- Job: close the long gap between one leg of a linear guide carriage and the foot of its rail, against chips and coolant mist.
- Datum: y from the rail's centre, z from a plane 4.6 mm above the machine bed.
- Leg: underside at z 1, with a dovetail groove rising from it at y 12.7; neck 1.6, head 2.8, depth 1 mm. The end caps carry the groove on.
- Rail: its foot slopes at 45 degrees from y 6.5, z 2.4 to y 8.9, z 0.
- Above the gap there is free room up to z 1.5, from the rail to y 9.5.
- Plates at the two ends of the carriage, 83 mm apart, stop the seal sliding out.
- Nothing may hang below z -0.6.
- Light drag, both directions, -20 to 80 °C.
- 120,000 a year, fitted by hand without tools.

Leg, groove and rail keep the same section all along, so the seal can too: it is extruded in nitrile rubber and cut to 83 mm. The foot matches the dovetail groove and slides in from one end, and the end plates then trap it. No glue or screw is needed.

The body is a flat strip 1 mm thick, from z 0 to 1 against the leg's underside, so it stays inside the limit above the bed. From its inner edge a lip reaches 2.4 mm toward the rail, 0.55 mm thick at the root and ending in a 0.4 mm flat.

The flat's lower edge overlaps the sloping foot of the rail, which lifts the lip by about 0.4 mm into the free room above. A thin lip bent that little presses lightly, and it keeps touching as it wears. The actual drag has to be measured.

The model, in CadQuery:

```python
"""Side seal."""

import cadquery as cq

WAIST_Y = 6.5
WAIST_FOOT = 2.4
BLOCK_L = 66
BOTTOM = 1
FOOT_Y, FOOT = 12.7, (1.6, 2.8, 1)  # the side seal's dovetail
DOVETAIL_R = 0.2  # rounds the corners of its head
CAP_T = 8.5
LIP_FLAT = 0.4
SIDE_LIP_ROOT, SIDE_LIP_T, SIDE_SEAL_Y = 10.3, 0.55, 14.6
STRIP_L = BLOCK_L + 2 * CAP_T  # the seal reaches from end plate to end plate


def both(*points):
    """Points of one side and their mirror images, in order round the section."""
    return [*points, *((-y, z) for y, z in reversed(points))]


def dovetail(neck, head, depth):
    """Widens upward from its neck on the origin, and runs on a little below."""
    flare = (head - neck) / 2 / depth
    return (
        cq.Workplane("YZ", origin=(-STRIP_L / 2, 0, 0))
        .polyline(both((neck / 2 - flare * DOVETAIL_R, -DOVETAIL_R), (head / 2, depth)))
        .close()
        .extrude(STRIP_L)
        .edges("|X and >Z")
        .fillet(DOVETAIL_R)
    )


tip = WAIST_Y + WAIST_FOOT - BOTTOM  # the rail's flare lifts the lip by the height of its flat
seal = (
    cq.Workplane("YZ", origin=(-STRIP_L / 2, 0, 0))
    .polyline([
        (tip, BOTTOM), (tip, BOTTOM - LIP_FLAT), (SIDE_LIP_ROOT, 0), (SIDE_SEAL_Y, 0), (SIDE_SEAL_Y, BOTTOM),
        (SIDE_LIP_ROOT + SIDE_LIP_T, BOTTOM), (SIDE_LIP_ROOT, SIDE_LIP_T),
    ])
    .close()
    .extrude(STRIP_L)
    .union(dovetail(*FOOT).translate((0, FOOT_Y, BOTTOM)))
)

result = seal
```
